Two of the four rotors on a 70 g indoor quadcopter turn clockwise seen from above. We need their propeller, 400,000 a year.

Heights are from the top face of the motor can.

- Shaft: 1.0 mm, plain and round, ending at 6.5 mm. A boss 3 mm across stands 0.5 mm high round its foot.
- Thrust: 17.5 g in the hover at about 25,700 rpm; about 26 g at 31,400 rpm. The motor gives 1.0 and 1.5 mN m there.
- Room: 23 mm radius from the axis. The guard above is at 17 mm on the axis and 12 mm at 22 mm radius.
- It must go on and come off by hand, without tools or glue, and survive touching a curtain or a guard rib.

Polypropylene bends and springs back when a blade touches something, and injection moulding gives the twisted blades at no extra cost per piece. Three blades of 22 mm radius use most of the 23 mm available.

The pitch is 24 mm, so the blade angle falls from 23 degrees at 9 mm radius to about 10 at the tip. The chord is widest, 9 mm, at 13 mm radius and narrows to 2.6 at the end. Sections are cambered, 0.85 mm thick in the middle and 0.55 at the edges, measured along the axis. Square to its surface, the steep blade root is about 0.67 mm thick in the middle.

The hub is 5 mm across and starts 1.2 mm above the can, clear of the boss. A round press bore in soft plastic would vary widely in grip. I give it three flats, 0.9 mm across their inscribed circle, with room between them for the displaced material. They hold the 1.0 mm shaft by friction and still let it be pulled off. A flared mouth guides the shaft in.

CAD program (build123d, mm):

```python
"""Clockwise propeller. It turns about the z axis; the top face of the motor can is at z = 23."""

from functools import cache
from math import atan, cos, pi, radians, sin, tan
from build123d import *

DRAFT = 0.6
MOTOR_L = 20
MOTOR_Z = 3
SHAFT_D = 1
SHAFT_L = 6.5
SHAFT_GRIP = 0.1
HUB_R, HUB_FOOT_Z, HUB_WAIST_Z, HUB_TOP_Z = 2.5, 24.2, 28, 34
BLADES, BLADE_Z, BLADE_PITCH, BLADE_T, BLADE_EDGE = 3, 30.2, 24, 0.85, 0.55
BLADE = [(1.4, 3.4), (5, 6), (9, 8.2), (13, 9), (16.5, 8.4), (19.6, 6.2), (21.9, 2.6)]  # radius and chord


def lean(height, draft=DRAFT):
    """What the draft amounts to over a height."""
    return height * tan(radians(draft))


def turned(points):
    """An outline of (radius, z) turned about the z axis."""
    with BuildPart() as part:
        with BuildSketch(Plane.XZ):
            Polygon(*points, align=None)
        revolve(axis=Axis.Z)
    return part.part


def camber_line(r, chord):
    """Leading edge, middle and trailing edge of a blade's section at the radius r, as (y, z)."""
    angle = min(atan(BLADE_PITCH / (2 * pi * r)), radians(38))
    y, z = chord / 2 * cos(angle), chord / 2 * sin(angle)
    return (-y, BLADE_Z + z), (0, BLADE_Z + 0.05 * chord), (y, BLADE_Z - z)


@cache
def make_clockwise_propeller():
    with BuildPart() as blade:
        for r, chord in BLADE:
            rise = (BLADE_EDGE / 2, BLADE_T / 2, BLADE_EDGE / 2)
            back, face = ([(y, z + side * t) for (y, z), t in zip(camber_line(r, chord), rise)] for side in (1, -1))
            with BuildSketch(Plane.YZ.offset(r)):
                with BuildLine():
                    ThreePointArc(*back)
                    Line(back[2], face[2])
                    ThreePointArc(*face[::-1])
                    Line(face[0], back[0])
                make_face()
        loft()
    with BuildPart() as propeller:
        add(turned([(0, HUB_FOOT_Z), (HUB_R - 0.7, HUB_FOOT_Z), (HUB_R, HUB_WAIST_Z), (HUB_R - lean(HUB_TOP_Z - HUB_WAIST_Z), HUB_TOP_Z), (0, HUB_TOP_Z)]))
        fillet(propeller.edges().sort_by(Axis.Z)[-1], 1.2)
        with PolarLocations(0, BLADES):
            add(blade.part)
        r, floor = (SHAFT_D - SHAFT_GRIP) / 2, MOTOR_Z + MOTOR_L + SHAFT_L
        with BuildSketch(Plane.XY.offset(HUB_FOOT_Z)):  # three flats grip the shaft and flow into the room between them
            Circle(SHAFT_D / 2 + 0.08)
            RegularPolygon(r, BLADES, major_radius=False, mode=Mode.INTERSECT)
        extrude(amount=floor - HUB_FOOT_Z, mode=Mode.SUBTRACT)
        add(turned([(0, HUB_FOOT_Z), (r + 0.4, HUB_FOOT_Z), (r - 0.1, HUB_FOOT_Z + 0.6), (0, HUB_FOOT_Z + 0.6)]), mode=Mode.SUBTRACT)
    return propeller.part


result = make_clockwise_propeller()
```
